- Clamps the ball bearing on a pump shaft, and carries oil from two felt tabs to that bearing.
- Axial positions start at the bearing's rear face and run toward the shaft's end:
  - bearing inner ring 8 mm inside, 12.5 mm outside; the outer ring begins at 13 mm
  - shaft thread M6, left-handed, from 1.5 to 11 mm, where the shaft ends; a 3 mm hexagon socket in that end holds the shaft still
  - fixed ring with a 14 mm bore, from 1.5 to 7 mm; this part is fitted through it
  - felt tabs from 7 to 10 mm, with their tips 9.5 mm apart, meant to press lightly
  - reservoir floor at 19 mm
- Turns at 60,000 rpm, clockwise seen from the shaft's end.
- Carries the 30 N bearing preload.
- Works in oil at about 1 mbar, 80 °C in bake-out.
- Quantity: 600 a year.

Rotation itself can pump the oil if the nut widens toward the bearing. The outside grows from 9 to 12 mm over 15 mm, a slope of 5.7°. At 5 mm radius the oil feels 6283² × 0.005 = 197,000 m/s², and a tenth of that drives it up the slope.

- Under the tabs the cone measures 10.0 to 10.6 mm, so each tab is pressed back 0.25 to 0.55 mm.
- The 12 mm end bears on the inner ring and stays 0.5 mm clear of the outer one. It also passes through the 14 mm fixed ring.
- The last 4 mm, beyond the shaft's end, carry a hexagon 8 mm across flats for a box spanner. The thread runs right through, so a 3 mm key reaches the shaft's socket at the same time.
- With the left-handed thread, run-up and the felt's drag both tighten the nut.

It is turned from free-cutting 303 bar, with the flats milled afterwards.

CAD program (OpenSCAD, mm):

```openscad
// Cone nut. z starts at the 9 mm tip and runs toward the bearing, whose rear face is at z = 15.

$fn = 96;

M6 = 6;
CONE_D = 12;
CONE_TIP = 9;
CONE_L = 15;
CONE_FLATS = 8;  // hexagon for a box spanner
CONE_FLATS_L = 4;
eps = 0.01;

difference() {
    cylinder(d1 = CONE_TIP, d2 = CONE_D, h = CONE_L);
    translate([0, 0, -eps])
        cylinder(d = M6, h = CONE_L + 2 * eps);
    for (a = [0 : 60 : 300])
        rotate([0, 0, a])
            translate([CONE_FLATS / 2, -CONE_D / 2, -eps])
                cube([CONE_D, CONE_D, CONE_FLATS_L + eps]);
}
```
